The front edge of a fabric hood on a tea-cutting machine needs a support across its mouth, where leaf and twigs blow past in wet weather. It is carried only in the middle, by the front end of a ridge tube 60 mm wide and 20 mm high, and the fabric's underside runs almost level with the ridge's top for 520 mm to each side before it curves down. Someone may lean on either end with 50 N, and 30 are needed a year.

Fabric chafes on corners and leaf hangs on them, so the support is round. A 20 mm tube is as high as the ridge, which brings its top level with the ridge's top and lets the fabric lie on both without a step.

It is 1,060 mm long, so it ends 530 mm from the middle, just where the fabric starts to curve down. A longer straight bar would push into the curve.

Each half is a cantilever of 500 mm from the ridge's side. With 50 N at the end, the moment is 25 N m. The 2 mm wall gives a section modulus of 464 mm³ and so 54 N/mm², which welded 6063 carries.

It is one sawn length of stock tube with square ends, which take standard caps. The ridge can be shaped to fit round it, so this piece needs no other work.

The model, in FreeCAD:

```python
"""Mouth bar."""

import FreeCAD as App
import Part
from FreeCAD import Vector

MOUTH_D, MOUTH_LONG = 20, 1060


def tube(diameter, wall, length):
    """A round tube along z."""
    outer = Part.makeCylinder(diameter / 2, length)
    inner = Part.makeCylinder(diameter / 2 - wall, length)
    return outer.cut(inner)


result = tube(MOUTH_D, 2, MOUTH_LONG)
Part.show(result)
```
